A push-button box on a handlebar needs its upper end. The box's body is a U of 1.2 mm stainless sheet, 108 mm wide and 108 mm deep outside, open at the back. Depths count from the front face.

- A bracket lies on top, over depths 2 to 34. Two M4 screws come down through it, at depth 20 and 28 mm to either side of the middle. The box hangs on them and on two more at its foot.
- A flat lid closes the back, at depth 108. Its upper screws are M4, 17 mm below the top and 42 mm to either side.
- A hose gland M25 comes in from above, behind the bracket. Its nut inside is 30 mm across flats.

The box weighs about 2.5 kg, and people lean on it. It is wiped down often. We need 480 a year.

The bracket and the lid have to be screwed to this end, and in a closed box loose nuts are a nuisance. So the plate itself takes their threads: 4 mm of 304, which gives M4 more than five turns. The body's 1.2 mm sheet couldn't do that.

One bend makes the whole part. The flat top, 105.6 mm wide, fits inside the U and is welded to it; at the back a 24 mm lip turns down, flush with the body's rear edges, and takes the lid's two screws. A separate lid strip would need another weld.

The gland's hole is 25.5 mm, at depth 78. The nut's corners reach 95 mm there, short of the bend, which starts at 100, and the gland stays well behind the bracket.

The blank is laser-cut, with its front corners rounded by 2 mm. Stainless steel to match the body needs no paint to survive the wiping.

The model, in build123d:

```python
"""Station top, drawn upside down: x is the depth from the box's front face, and z counts downward from the top of the box."""

from build123d import *

SHEET_T = 1.2
STATION_W = 108
STATION_D = 108
STATION_END_T = 4
STATION_LIP = 24
STATION_SCREWS = [(20, y) for y in (-28, 28)]
STATION_LID_SCREW = (42, 17)
STATION_GLAND = 78
X = Vector(1, 0, 0)
Z = Vector(0, 0, 1)


def outline(points, plane=Plane.XY):
    """A closed outline; a third number rounds that corner."""
    with BuildSketch() as flat:
        with BuildLine():
            Polyline(*[p[:2] for p in points], close=True)
        make_face()
        for x, y, r in (p for p in points if len(p) == 3):
            fillet(flat.vertices().sort_by_distance((x, y, 0))[0], r)
    return plane * flat.sketch


def bent_strip(path, t, r, plane):
    """The section of bent sheet: path is one face, the metal lies to its left, and r is the inside radius."""
    path = [Vector(p) for p in path]
    ways = [(b - a).normalized() for a, b in zip(path, path[1:])]
    near, far = [], []
    for p, u, v in zip(path, ways[:1] + ways, ways + ways[-1:]):
        q, turn = p + Z.cross(u + v) * (t / (1 + u.dot(v))), u.cross(v).Z
        radii = ((), ()) if abs(turn) < 1e-6 else ((r + t,), (r,)) if turn > 0 else ((r,), (r + t,))
        near.append((p.X, p.Y, *radii[0]))
        far.append((q.X, q.Y, *radii[1]))
    return outline(near + far[::-1], plane)


def peg(at, way, d, length, mode=Mode.ADD):
    """A round boss, or a plain hole, on the part that is being built."""
    add(Solid.make_cylinder(d / 2, length, Plane(at, z_dir=way)), mode=mode)


def drill(at, way, d, depth):
    peg(at, way, d, depth, Mode.SUBTRACT)


def span(size, middle=0):
    return middle - size / 2, middle + size / 2


gland = True

width = STATION_W - 2 * SHEET_T
with BuildPart() as end:
    extrude(bent_strip([(SHEET_T, 0), (STATION_D, 0), (STATION_D, STATION_LIP)], STATION_END_T, STATION_END_T, Plane.XZ), width / 2, both=True)
    fillet(end.edges().filter_by(Axis.Z).group_by(Axis.X)[0], 2)
    for x, y in STATION_SCREWS:
        drill((x, y, 0), Z, 4, STATION_END_T)
    for y in span(2 * STATION_LID_SCREW[0]):
        drill((STATION_D, y, STATION_LID_SCREW[1]), -X, 4, STATION_END_T)
    if gland:
        drill((STATION_GLAND, 0, 0), Z, 25.5, STATION_END_T)

result = end.part
```
